At the centre of a 10:1 planetary gearhead, a 12-tooth sun drives three planets and takes 1.5 N m at 3000 rpm, 3 N m at peak, and up to 7.5 N m in an emergency stop. The planets have 48 teeth, module 0.5, 20 degrees, profile shift -0.4, and run at 15 mm radius. Measured from the end face of the driving hub, they lie from 1 to 12 mm. The hub offers a 6 mm deep toothed hole to press into: 12 teeth with the sun's own flanks, 6.8 mm across. Ahead, the carrier leaves a 16 mm hole up to 13.6 mm and a 7 mm hole on to 18.1. Flanks are finished after hardening by an outside gear shop. It runs in grease, and 400 are needed a year.

Twelve teeth would be undercut unless shifted by at least (17 - 12) / 17 = 0.29. I use +0.4, which the planets' -0.4 balances, so the centres stay at 15 mm.

Shifted teeth grow pointed. With tips shortened to 7.3 mm diameter, the land is about 0.24 mm; full height would leave 0.16, which hardens through and chips. The steel is 16MnCr5, case hardened, with a tough core: in a stop the 5.15 mm root circle sees 16 x 7500 / (π x 5.15³) = 280 MPa in torsion.

The teeth run 12.5 mm, past both sides of the planets. They continue into the shank, ground down to 6.82 mm, so one hobbing makes gear and spline, and the step stops on the hub.

Under load the sun winds up, and straight flanks would bear hardest next to the hub. Along the planets' 11 mm the wind-up at 3 mm radius is 3000 x 11 x 3 / (2 x 80,000 x 69) = 0.009 mm at peak, and half that at 1.5 N m. So the gear shop hones both flanks of each tooth back toward the hub, evenly from nothing at 12 mm to 0.006 mm at 1 mm, which lies between the two. Its order says so, as that is too small to draw.

A plain 5 mm stub in front lies below the roots, so the hob runs clear. With a centre in the shank, it holds the piece for hobbing and grinding.

The model, in FreeCAD:

```python
"""Sun pinion. Its teeth run on, with their tips ground down, as the spline of its shank; z = 0 is the step that stops on the hub."""

import math
import FreeCAD as App
import Part
from FreeCAD import Vector

EDGE = 0.3  # broken edge
LEAD = 0.5  # lead-in of seats and shaft ends
MODULE, PRESSURE_ANGLE, SHIFT = 0.5, 20, 0.4
BACKLASH = 0.015  # taken off the thickness of each tooth
SUN_TEETH = 12
SUN_W = 12.5
SUN_SHANK_L = 6
SUN_ADDENDUM = 0.9  # shortened tips keep a land of 0.2, which the case doesn't harden through
SUN_STUB_D, SUN_STUB_L, SUN_CENTRE_D = 5, 4, 2  # the sun is hobbed and ground between this plain stub and a centre in its shank
SUN_SHANK_D = 6.82
# The flanks are honed back by 0.006 toward the hub, to match the sun's wind-up; that is too small to draw


def polar(radius, angle):
    return Vector(radius * math.cos(math.radians(angle)), radius * math.sin(math.radians(angle)), 0)


def chamfered(points):
    """A contour of (diameter, z) from corners (diameter, z) or (diameter, z, chamfer)."""
    out = []
    for i, (d, z, *size) in enumerate(points):
        if not size:
            out.append((d, z))
            continue
        for other in (points[i - 1], points[(i + 1) % len(points)]):
            length = math.hypot((other[0] - d) / 2, other[1] - z)
            out.append((d + (other[0] - d) * size[0] / length, z + (other[1] - z) * size[0] / length))
    return out


def half_section(points):
    """The half section of a turned piece."""
    corners = [Vector(d / 2, 0, z) for d, z in chamfered(points)]
    return Part.Face(Part.makePolygon(corners + corners[:1]))


def gear_flank(teeth, shift, thicker, root, tip, steps=2):
    """Points (radius, degrees from the tooth's middle) up an involute flank."""
    alpha, pitch = math.radians(PRESSURE_ANGLE), MODULE * teeth / 2
    base = pitch * math.cos(alpha)
    half = (MODULE * (math.pi / 2 + 2 * shift * math.tan(alpha)) + thicker) / (2 * pitch) + math.tan(alpha) - alpha
    start = max(root, base)
    radii = [start + (tip - start) * k / steps for k in range(steps + 1)]
    return [(r, math.degrees(half - math.tan(math.acos(base / r)) + math.acos(base / r))) for r in radii]


def gear_outline(teeth, shift, thicker, root, tip):
    """Involute teeth, one of them on +x."""
    flank, step = gear_flank(teeth, shift, thicker, root, tip), 360 / teeth
    wide = flank[0][1]
    edges = []
    for a in [k * step for k in range(teeth)]:
        rise = [polar(r, a - t) for r, t in flank]
        fall = [polar(r, a + t) for r, t in reversed(flank)]
        edges += [
            Part.LineSegment(polar(root, a - wide), rise[0]),
            Part.Arc(*rise),
            Part.Arc(rise[-1], polar(tip, a), fall[0]),
            Part.Arc(*fall),
            Part.LineSegment(fall[-1], polar(root, a + wide)),
            Part.Arc(polar(root, a + wide), polar(root, a + step / 2), polar(root, a + step - wide))]
    return Part.Face(Part.Wire([edge.toShape() for edge in edges]))


def gear_radii(teeth, shift, dedendum=1.25, addendum=1):
    return MODULE * (teeth / 2 + shift - dedendum), MODULE * (teeth / 2 + shift + addendum)


SUN_RADII = gear_radii(SUN_TEETH, SHIFT, addendum=SUN_ADDENDUM)
SUN_BLANK_D = 2 * SUN_RADII[1] + 2  # clear of the tips, which the gear outline gives
SUN_OUTSIDE = [
    (SUN_SHANK_D, -SUN_SHANK_L, LEAD), (SUN_SHANK_D, 0), (SUN_BLANK_D, 0), (SUN_BLANK_D, SUN_W),
    (SUN_STUB_D, SUN_W), (SUN_STUB_D, SUN_W + SUN_STUB_L, EDGE)]

centre = [(0, SUN_CENTRE_D / 2 / math.tan(math.radians(30)) - SUN_SHANK_L), (SUN_CENTRE_D, -SUN_SHANK_L)]
section = half_section([*centre, *SUN_OUTSIDE, (0, SUN_W + SUN_STUB_L)])
section.rotate(Vector(0, 0, 0), Vector(0, 0, 1), 180 / SUN_TEETH)  # the seam falls in a tooth gap
blank = section.revolve(Vector(0, 0, 0), Vector(0, 0, 1), 360)

# The stub is thinner than the root, so the toothed bar can run past both ends
teeth = gear_outline(SUN_TEETH, SHIFT, -BACKLASH, *SUN_RADII).extrude(Vector(0, 0, SUN_SHANK_L + SUN_W + SUN_STUB_L + 2))
teeth.translate(Vector(0, 0, -SUN_SHANK_L - 1))

result = blank.common(teeth)
Part.show(result)
```
